A busbar joint clamps 5 mm copper blades between pairs of splice plates, with two bolts through the whole pack. Where a bolt crosses a blade's slot, a spacer sits on the bolt's insulating sleeve, which is 10.5 mm in diameter.

While the slot is empty, the spacer keeps the plates apart. It stands between two insulator lips, 18 mm across with an 11 mm hole, whose faces lie 0.5 mm behind the plates' contact faces. The nut is only finger tight then.

When a blade slides in, its tip bevelled to 2.3 mm, the round root of its 14 mm notch stops against the spacer. In a riser a 12 kg section may rest on four of them, about 30 N each.

Once the joint is tightened, each bolt pulls 14 kN, and all of that must pass through the copper. The copper can reach 200 °C after a short circuit. We need 32,000 a year.

Length matters most. With a blade clamped, the lips stand 5 + 2 × 0.5 = 6 mm apart. I make the spacer 5.4 mm long, so even one sawn 0.3 mm too long stays loose and the bolt's force goes to the contacts. In an empty slot it still holds the plates 4.4 mm apart, enough for the blade's 2.3 mm tip to enter and spread them.

The outside diameter of 13 mm leaves 0.5 mm on each side in the notch. The 11 mm bore slips over the sleeve with 0.25 mm all round.

That leaves a 1 mm wall and 38 mm² of end face, plenty for a finger-tight nut. Full torque on an empty slot would put 14,000/38 = 370 MPa on it and crush it, so full torque has to wait for the blade.

Wound glass-epoxy is a thermoset and does not melt against hot copper. A plain ring is simply sawn from tube, with no mould to pay for.

The model, in CadQuery:

```python
"""Spacer. Holds two insulators and their bonded plates apart while the slot is empty, and stops the blade that enters; a thermoset, as it touches hot copper."""

import cadquery as cq

BAR_T = 5
LIP_H = 2.5
SPLICE_T = 3
SPACER_D = 13
SPACER_BORE = 11
SPACER_PLAY = 0.6  # leaves the bolts' force to the contacts, even on a spacer sawn 0.3 long
SPACER_L = BAR_T + 2 * (SPLICE_T - LIP_H) - SPACER_PLAY
bore = SPACER_BORE
outside = SPACER_D
length = SPACER_L

result = cq.Workplane("XY").circle(outside / 2).circle(bore / 2).extrude(length)
```
